This arm carries a front caster of a robot mower ahead of its tub. Distances run back from the swivel axis, heights from the tub's flat underside, which ends 120 mm back. The tub offers 4.2 mm screws at 138 and 180, and 4 mm pegs, 2.5 long, at 130 and 170.

The swivel pin, 7.8 mm, runs in two flanged bushes (8 x 10 x 7.5, flange 1 mm). The caster's hub bears upward at -21; the pin's head must be caught at +2.6. On top sit a cross beam at 46, with a 9.4 mm counterbore 2.5 deep and a 4.2 mm screw, the M6 stud of a shell mount at 66, and a flat sensor at +14.5 with 2.9 mm screws at 19 and 30. A jolt pushes the wheel up with 75 N, up to 20 mm ahead of the axis. Outdoors, 20,000 a year, one part for both sides.

A long arm with many seats at different heights suits one moulding, and glass-filled PA6 gives it stiffness. The arm is a channel 26 mm wide and 20 deep, open below, with 3 mm walls and cross ribs. At the tub's edge the jolt bends it with 75 x 0.14 = 10.5 N m. The section modulus is about 540 mm³, so the stress is some 20 MPa.

A tower 21.6 mm high holds a bush at each end, which spreads the swivel's tilting load. Its top sets where the pin's head lands.

One peg finds a round hole and the other a slot, so that moulding shrinkage can't make them fight. A spigot of 8.6 mm centres the beam, and a conical mouth guides the mount's stud. The arm is symmetrical about its length, so the same part serves left and right.

The model, in CadQuery:

```python
"""Caster bracket. A ribbed channel from the tub to a tower with two plain bushes; it also carries a mount of the shell, the front beam and the caster's Hall switch.
x runs forward from the swivel axis, so the tub lies toward -x; z runs up from the ground, and the tub's flat underside lies at z = 104."""

import math
import cadquery as cq

WALL = 3
RIB = 1.8
FINE_DRAFT = 0.7
BIG, SMALL = 4.2, 2.9
BOSS_D = {BIG: 8.6, SMALL: 6}
PILOT_D = {BIG: 3.3, SMALL: 2.3}
CLEAR_D = {BIG: 4.7, 6: 6.6}
PRESS = 0.08
SLIP = 0.15
EDGE = 0.5
TUB_HIGH = 104
MOUNT_ARM = -66
CASTER_DROP = 10  # when the mower is lifted
BRACKET_L, BRACKET_W, BRACKET_Z, TOWER_D = 192, 26, 84, 15.6
BRACKET_SCREWS, BRACKET_PEGS, PEG_D, PEG_SLOT = (-180, -138), (-170, -130), 4, 0.6  # the rear peg stands in a slot
FORK_W = 44
FORK_HUB_Z = 72
PIN_D = 7.8
GROOVE_Z = FORK_W + 0.6
HALL_Z = 118.5
HALL_SCREWS = (-19, -30)
BEAM_AT = -46
BEAM_SPIGOT = 2
BEAM_BOSS = 13
BUSH_D = 10
BUSH_L = 6.5
BUSH_FLANGE = 1
RUBBER_BUFFER_THREAD = 6  # thread, major diameter


def tan(angle):
    return math.tan(math.radians(angle))


def closed(half):
    """A symmetric outline, anticlockwise, from its left half given from tail to nose."""
    return [(x, -y) for x, y in half] + list(half[::-1])


STEM_HEAD_Z = FORK_HUB_Z + GROOVE_Z
TOWER_TOP = STEM_HEAD_Z - CASTER_DROP - BUSH_FLANGE


def turned(*profile):
    """A body of revolution about z through (radius, z)."""
    return cq.Workplane("XZ").polyline(profile).close().revolve(360, (0, 0, 0), (0, 1, 0))


def post(d, tip, root, draft=FINE_DRAFT):
    """A boss of diameter d at its tip, which thickens toward its root."""
    return turned((0, tip), (d / 2, tip), (d / 2 + abs(root - tip) * tan(draft), root), (0, root))


def pilot(size, mouth, depth):
    """The cored hole for a thread-forming screw, with its lead-in; depth is negative downward."""
    r, way = PILOT_D[size] / 2, math.copysign(1, depth)
    return turned((0, mouth), (r + 0.4, mouth), (r, mouth + 0.5 * way), (r - abs(depth) * tan(FINE_DRAFT), mouth + depth), (0, mouth + depth))


def seat(d, mouth, depth):
    """A straight bore for a bearing, bush, insert or pin, with its lead-in."""
    way = math.copysign(1, depth)
    return turned((0, mouth), (d / 2 + 0.4, mouth), (d / 2, mouth + 0.5 * way), (d / 2, mouth + depth), (0, mouth + depth))


def funnel(top):
    """The hole for a mount's stud, with a cone that finds it as the shell is set on."""
    r = CLEAR_D[RUBBER_BUFFER_THREAD] / 2
    return turned((0, top - WALL), (r, top - WALL), (r, top - 2), (r + 2, top), (0, top))


def waisted(d, z0, z1):
    """A through hole that two core pins form from both ends."""
    mid, flare = (z0 + z1) / 2, (z1 - z0) / 2 * tan(1.2)
    return turned((0, z0), (d / 2 + flare, z0), (d / 2, mid), (d / 2 + flare, z1), (0, z1))


def drafted(points, radius, tip, root, grow, draft):
    """A prism whose outline is grown by `grow` at its root, and narrows toward its tip."""
    wire = cq.Wire.makePolygon(points, close=True)
    if grow:
        wire = wire.offset2D(grow)[0]
    sketch = cq.Sketch().face(wire).vertices().fillet(radius + grow).reset()
    return cq.Workplane("XY", origin=(0, 0, root)).placeSketch(sketch).extrude(tip - root, taper=draft)


def rib(x, length, width, tip, root):
    """A drafted rib centred on (x, 0), length by width at its root."""
    lean = abs(root - tip) * tan(FINE_DRAFT)
    return (
        cq.Workplane("XY", origin=(x, 0, root))
        .rect(length, width)
        .workplane(offset=tip - root)
        .rect(length - 2 * lean, width - 2 * lean)
        .loft(ruled=True)
    )


plan = closed(((-BRACKET_L, BRACKET_W / 2), (-36, BRACKET_W / 2), (3, TOWER_D / 2 - 1)))

# channel
bracket = drafted(plan, 6, TUB_HIGH, BRACKET_Z, 0, 1).faces(">Z").edges().fillet(2)
hollow = drafted(plan, 6, TUB_HIGH - WALL, BRACKET_Z, -WALL, 1).cut(post(TOWER_D + 1, BRACKET_Z, TUB_HIGH))
bracket = bracket.cut(hollow)

# tower, posts of the Hall switch and ribs
bracket = bracket.union(post(TOWER_D, TOWER_TOP, BRACKET_Z, 1))
for x in HALL_SCREWS:
    bracket = bracket.union(post(BOSS_D[SMALL], HALL_Z, TUB_HIGH).translate((x, 0, 0)))
bracket = bracket.union(rib(sum(HALL_SCREWS) / 2, HALL_SCREWS[0] - HALL_SCREWS[1], RIB, HALL_Z - 2, TUB_HIGH))
for x in (-159, -116, -88, BEAM_AT):
    bracket = bracket.union(rib(x, RIB, BRACKET_W - 3, BRACKET_Z + 3, TUB_HIGH - 1))

# spigot and boss of the front beam
spigot = post(BOSS_D[BIG], TUB_HIGH + BEAM_SPIGOT, TUB_HIGH).faces(">Z").edges().chamfer(EDGE)
boss = post(BOSS_D[BIG], TUB_HIGH - BEAM_BOSS, TUB_HIGH - WALL)
bracket = bracket.union(spigot.translate((BEAM_AT, 0, 0))).union(boss.translate((BEAM_AT, 0, 0)))

# bore of the tower
for mouth, way in ((BRACKET_Z, 1), (TOWER_TOP, -1)):
    bracket = bracket.cut(seat(BUSH_D - PRESS, mouth, way * (BUSH_L + 0.3)))
    bracket = bracket.cut(post(BUSH_D - PRESS, mouth + way * BUSH_L / 2, mouth))  # drafted over its outer half
bracket = bracket.cut(waisted(PIN_D + 0.7, BRACKET_Z + 1, TOWER_TOP - 1))

# holes for the mount, beam, screws and pegs
bracket = (
    bracket.cut(funnel(TUB_HIGH).translate((MOUNT_ARM, 0, 0)))
    .cut(pilot(BIG, TUB_HIGH + BEAM_SPIGOT, -BEAM_BOSS).translate((BEAM_AT, 0, 0)))
    .cut(seat(PEG_D + SLIP, TUB_HIGH, -WALL).translate((BRACKET_PEGS[1], 0, 0)))
)
for x in HALL_SCREWS:
    bracket = bracket.cut(pilot(SMALL, HALL_Z, TUB_HIGH - HALL_Z).translate((x, 0, 0)))
screws = (
    cq.Workplane("XY", origin=(0, 0, TUB_HIGH - WALL))
    .pushPoints([(x, 0) for x in BRACKET_SCREWS])
    .circle(CLEAR_D[BIG] / 2)
    .extrude(WALL)
)
slot = (
    cq.Workplane("XY", origin=(BRACKET_PEGS[0], 0, TUB_HIGH - WALL))
    .slot2D(PEG_SLOT + PEG_D + SLIP, PEG_D + SLIP)
    .extrude(WALL, taper=-FINE_DRAFT)
)
bracket = (
    bracket.cut(screws)
    .cut(slot)
    .edges(cq.selectors.BoxSelector((BRACKET_PEGS[0] - 3, -3, TUB_HIGH - 0.1), (BRACKET_PEGS[0] + 3, 3, TUB_HIGH + 0.1)))
    .chamfer(0.4)
)

result = bracket
```
